This flat part carries a 190 g classroom robot, its controller's wiring and, at its rearmost screw, a 165 N mm bending moment from the frame above; 10,000 are needed a year, each inside a 95 mm circle. From its centre (x forward, y left, mm), 33 mm tyres turn on an axle at x −7.5, 5 below the underside, inner faces at y ±31. M2 screws pass at (27.2, ±16.8), (−26.5, 0), (1.75, ±10.9) and (−16.75, ±10.9), 2 mm caster screws at (33, ±8), and a 2.5 mm peg at (16, 0) with cell leads at (16, ±27.15). Other leaded or pegged parts sit at (−21.3, 0), (−34, −12.8), (−35.1, 14.3), (2.1, 25), (16.4, −33.5), (27.8, −8), (25.3, 10.7), (−28, −11), (−16.5, ±2.5), (34, ±13.8) and (−27.7, ±24.2), with leads from 0.5 mm square to 0.4 × 1.2 mm.

The part has to be both frame and wiring, so it is an etched FR4 board. The moment at the rearmost screw is the largest load. A 10 mm strip keeps 7.8 mm beside the screw's hole, which gives 6 × 165 / (7.8 × 1.6²) = 50 MPa. At the row of 1 mm lead holes 5.2 mm further forward it keeps 6 mm, which gives 6 × 165 / (6 × 1.6²) = 64 MPa. Both are low for FR4, which stands over 300 MPa in bending, so ordinary 1.6 mm board is enough.

The outline is an 85 mm circle with two notches, 38 mm long, that leave 60 mm between them. Each tyre clears the notch's side by 1 mm. At the underside the tyre is 31.4 mm long, which leaves 3.3 mm at each end. The notches' inner corners have a 0.8 mm radius; the front ears are rounded to 4 mm and the rear ones to 1 mm.

Screw holes are 2.2 mm and the peg's hole is 2.7 mm, so neither needs forcing. Lead holes run from 0.8 to 1.4 mm, each a little over its lead's diagonal or diameter, so that solder can fill them.

CAD program (CadQuery, mm):

```python
"""Lower deck."""

import cadquery as cq

SIDES = (-1, 1)  # right, left
AXLE_X = -7.5
GEARBOX_L = 9
MOTOR_Y = 27
DECK_D, DECK_T = 85, 1.6
PILLARS = [(27.2, -16.8), (27.2, 16.8), (-26.5, 0)]
NOTCH_L, NOTCH_Y, NOTCH_R, EAR_R, LUG_R = 38, 30, 0.8, 4, 1
SCREW_HOLE = 2.2
BRACKET_L = 11.5
BRACKET_EAR_W = 8.8
BRACKET_PITCH = 18.5
SHOULDER_Y = BRACKET_L - BRACKET_EAR_W / 2  # from the motor bracket's screws out to its shoulder, where the gearbox's rear plate stops
BRACKET_Y = MOTOR_Y - GEARBOX_L - SHOULDER_Y
BRACKET_SCREWS = [(AXLE_X + end * BRACKET_PITCH / 2, side * BRACKET_Y) for side in SIDES for end in SIDES]
CASTER_X = 33
CASTER_PITCH = 16
CASTER_SCREWS = [(CASTER_X, side * CASTER_PITCH / 2) for side in SIDES]
HOLDER_X = 16
HOLDER_L = 57
HOLDER_END = 1.2
HOLDER_HOLE = 2.7
CONTACT_T = 0.3
CONTACT_Y = HOLDER_L / 2 - HOLDER_END - CONTACT_T / 2
PITCH = 2.54
XH_WAYS = 9
XH_PITCH = 2.5
ZH_PITCH = 1.5
USB_PEGS, USB_PEG_D = [(-1.25, side * 2.2) for side in SIDES], 0.9


def row(count, pitch, x=0):
    """Places along y, centred."""
    return [(x, (k - (count - 1) / 2) * pitch) for k in range(count)]


def two_rows(count, pitch, apart):
    """Places numbered round the part: down the rear row and back up the front one."""
    return row(count, pitch, -apart / 2)[::-1] + row(count, pitch, apart / 2)


LEADS = {
    "holder": (row(2, 2 * CONTACT_Y), 1.2),
    "sensor": (row(4, 2), 0.9),
    "trimmer": ([(0, -PITCH), (PITCH, 0), (0, PITCH)], 0.8),
    "header": (row(XH_WAYS, XH_PITCH), 1),
    "motor header": (row(2, ZH_PITCH), 0.8),
    "switch": (row(3, 4.7), 1.4),
    "buzzer": (row(2, 4), 0.9),
    "receiver": (row(3, PITCH), 0.9),
    "programmer": (two_rows(3, PITCH, PITCH), 1),
}
TOP, UNDER, SPLAY, CABLE_X = 1, -1, 30, -21.3
LOWER_SEATS = {
    "holder": ("holder", HOLDER_X, 0, 0, TOP),
    "lower header": ("header", CABLE_X, 0, 0, TOP),
    "switch": ("switch", -34, -12.8, 180 + SPLAY, TOP),
    "usb": ("usb", -35.1, 14.3, 180 - SPLAY, TOP),
    "button": ("button", -23.3, 22, 180 - SPLAY, TOP),
    "radio": ("radio", -6.5, -21.4, 0, TOP),
    "buzzer": ("buzzer", 2.1, 25, 0, TOP),
    "receiver": ("receiver", 16.4, -33.5, 0, TOP),
    "programmer": ("programmer", 27.8, -8, 0, TOP),  # a six-way IDC socket, 12.2 x 6.1, clears pillar and holder
    "line trimmer": ("trimmer", 25.3, 10.7, 0, UNDER),
    "edge trimmer": ("trimmer", -28, -11, SPLAY, UNDER),
    **{f"motor header {side}": ("motor header", -16.5, side * 2.5, 0, UNDER) for side in SIDES},
    **{f"line sensor {side}": ("sensor", 34, side * 13.8, 90, UNDER) for side in SIDES},
    **{f"edge sensor {side}": ("sensor", -27.7, side * 24.2, 180 - side * SPLAY, UNDER) for side in SIDES},
}


def seat(name):
    """The frame of a part on its deck."""
    kind, x, y, turn, face = LOWER_SEATS[name]
    return cq.Location((x, y, DECK_T * (face == TOP)), (0, 0, 1), turn) * cq.Location(
        (0, 0, 0), (1, 0, 0), 180 * (face == UNDER)
    )


def on_deck(name, places):
    """Places in a part's own frame, as x and y on its deck."""
    return [(seat(name) * cq.Location((x, y, 0))).toTuple()[0][:2] for x, y in places]


def lead_holes(seats):
    """The plated holes under a deck's parts: diameter and places."""
    return [(LEADS[kind][1], on_deck(name, LEADS[kind][0])) for name, (kind, *_) in seats.items() if kind in LEADS]


# wheel notches
notches = (
    cq.Workplane("XY")
    .pushPoints([(AXLE_X, side * (NOTCH_Y + DECK_D / 4)) for side in SIDES])
    .rect(NOTCH_L, DECK_D / 2)
    .extrude(DECK_T)
)

deck = (
    cq.Workplane("XY")
    .circle(DECK_D / 2)
    .extrude(DECK_T)
    .cut(notches)
    .edges("|Z")
    .filter(lambda e: abs(e.Center().y) > NOTCH_Y + 1 and e.Center().x > AXLE_X)
    .fillet(EAR_R)
    .edges("|Z")
    .filter(lambda e: abs(e.Center().y) > NOTCH_Y + 1 and e.Center().x < AXLE_X)
    .fillet(LUG_R)
    .edges("|Z")
    .filter(lambda e: abs(abs(e.Center().y) - NOTCH_Y) < 0.01)
    .fillet(NOTCH_R)
)

holes = [
    (SCREW_HOLE, PILLARS + BRACKET_SCREWS + CASTER_SCREWS),
    (HOLDER_HOLE, [(HOLDER_X, 0)]),
    (USB_PEG_D, on_deck("usb", USB_PEGS)),
    *lead_holes(LOWER_SEATS),
]
for diameter, places in holes:
    deck = deck.faces(">Z").workplane(origin=(0, 0, 0)).pushPoints(places).hole(diameter)

result = deck
```
